A hydraulic piston needs a guide that keeps its steel, 94.95 mm in diameter, off a ground steel bore of 95.25 mm. The piston offers a seat of 90.1 mm diameter and 17.5 mm length, which ends at a shoulder on one side and is open on the other. Leaning loads press the guide against the bore with up to 93 kN during slow strokes in oil. The yearly quantity is 1,500.

A load of 93 kN on so short a seat calls for a bearing metal, so I use phosphor bronze, turned as a ring from tube. The bore is 90 mm, a 0.1 mm press fit on the seat. The wall is only 2.5 mm thick and gives way by nearly all of that, so an outside turned to 95.05 mm grows to about 95.15 mm. That leaves 0.1 mm of play in the bore, and the bronze stands 0.1 mm proud of the piston's steel all round.

The ring is 16.5 mm long. The last millimetre of the seat stays free, so that the piston's edge can be punched over the ring's open end. Chamfers of 0.5 mm help it on and keep its edges from scraping. They leave 15.5 mm to bear: 93,000 / (95.15 × 15.5) = 63 MPa.

CAD program (OpenSCAD, mm):

```openscad
// Piston bearing.

$fn = 192;

BORE = 95.25;
RUN = 0.1;  // play of a bronze bearing once it is pressed home
PRESS = 0.1;  // interference of the bronze rings, which are thin and give way by all of it
EDGE = 0.5;
RING_ID = 90;
RING_L = 16.5;
RING_OD = BORE - RUN - PRESS;

bore = RING_ID;
outside = RING_OD;
height = RING_L;
edge = EDGE;

module ring() {
    rotate_extrude()
        polygon([
            [bore / 2 + edge, 0],
            [outside / 2 - edge, 0],
            [outside / 2, edge],
            [outside / 2, height - edge],
            [outside / 2 - edge, height],
            [bore / 2 + edge, height],
            [bore / 2, height - edge],
            [bore / 2, edge]
        ]);
}

ring();
```
